We need the running track for the rollers of a gantry's trolley. It lies in an aluminium housing 2,420 mm long, in a round seat that is 10.2 mm across and open toward the trolley. Once the track is in, the seat's lips are closed on it along the whole length. End blocks bolt flat against both ends of the housing and must seat on the housing alone.

The rollers are steel, 30 mm in diameter, with a groove made for a 10 mm round. Each presses with up to 175 N along its axle and passes at 1.5 m/s. An oiled felt wipes the track. The hall is dry, 10 to 35 °C, and assembly is at about 20 °C. Four go into each gantry, 80 a year.

The roller groove settles the diameter at 10 mm. Steel rollers touch the track on a very small patch and would soon dent bare aluminium, so this is hardened shaft steel. It is bought as ground bar and only cut to length.

A plain round with no holes or flats keeps the running surface unbroken, and the closed lips hold it without screws. It enters the 10.2 mm seat with 0.2 mm of play, enough to slide it in from the end.

The length is 2,418 mm, so it stops 1 mm inside each end of the housing and the end blocks seat on aluminium. In the cold the housing shrinks more than the steel: 2,420 x 11e-6 x 10 K = 0.27 mm. The 2 mm in total covers that and the saw's tolerance.

The model, in CadQuery:

```python
"""Travel guide shaft."""

import cadquery as cq

SHAFT_D = 10
SHAFT_INSET = 1  # a shaft ends this far inside each end of its profile, so that the end pieces seat on the profile
AXIS_L = 2420

length = AXIS_L

result = (
    cq.Workplane("XY")
    .workplane(offset=SHAFT_INSET)
    .circle(SHAFT_D / 2)
    .extrude(length - 2 * SHAFT_INSET)
)
```
